- A track's front idler is carried by a fork that must slide in and out to tension the belt. This part guides the fork and keeps the two frame plates apart.
- 80 a year.
- Datum: the idler's axis, measuring back along the slide.
- Frame plates: inner faces 88.9 apart.
- Fork: 74.8 wide and 49.6 high, with its tail 250 back. Its head, which is taller, reaches 50 back from the axis.
- Travel: 45 back and 30 forward.
- An M12 stop bolt crosses fork and frame 140 back.
- Behind the fork, a screw collar 10 thick bears on an end plate, which this part holds against about 7 kN when the track pulls its hardest in reverse.
- Belt lugs pass 48 above the slide's axis.
- Mud and grit get in.

A stock rectangular tube does both jobs: 88.9 × 63.5 × 6.35 in S355. Its outside width is exactly the plate spacing. Its inside, 76.2 × 50.8, leaves the fork 1.4 of play sideways and 1.2 in height. That is enough for some dirt, but not for any raw tube: the weld bead inside can stand 1 or more high, and two walls 10% over thickness take 1.27. So the tube is ordered with its inside bead removed, and each cut piece must let a block of 75.3 × 50.1, its corners rounded to 8, pass through before it is welded in. No machining is needed, only a saw cut and one drilled hole.

It starts 100 behind the idler's axis, because the fork's head comes back to 50 + 45 = 95. It ends at 325: the tail reaches 250 + 45 = 295, and the collar takes 10 more. That makes 225 long, with at least 120 of the fork still inside when it is fully out.

The 13.5 hole for the stop bolt crosses both side walls 40 from the mouth. The top of the tube stays 16 under the lugs.

CAD program (build123d, mm):

```python
"""Tension guide. Spaces the frame plates and guides the idler's fork.

z = 0 is its mouth, 100 behind the idler's axis, and z runs back; x lies across the track.
"""

from build123d import *

T6 = 6.35
CLEAR = {4: 4.5, 6: 6.6, 8: 9, 10: 11, 12: 13.5, 14: 15.5, 16: 17.5, 20: 21, 24: 25}
FRAME_V = 44.45
GUIDE, GUIDE_WALL, GUIDE_S = (2 * FRAME_V, 63.5), T6, (100, 325)  # s runs back from the idler along the top run
FORK_STOP_S = 140
X = Vector(1, 0, 0)


def bore(at, way, d, depth=30):
    """A hole through a wall of the open part."""
    add(Solid.make_cylinder(d / 2, depth, Plane(at - way * depth / 2, z_dir=way)), mode=Mode.SUBTRACT)


def square_tube(w, h, wall, length):
    with BuildPart() as part:
        with BuildSketch():
            RectangleRounded(w, h, 2 * wall)
            RectangleRounded(w - 2 * wall, h - 2 * wall, wall, mode=Mode.SUBTRACT)
        extrude(amount=length)
    return part.part


with BuildPart() as part:
    add(square_tube(*GUIDE, GUIDE_WALL, GUIDE_S[1] - GUIDE_S[0]))
    bore(Vector(0, 0, FORK_STOP_S - GUIDE_S[0]), X, CLEAR[12], 100)

result = part.part
```
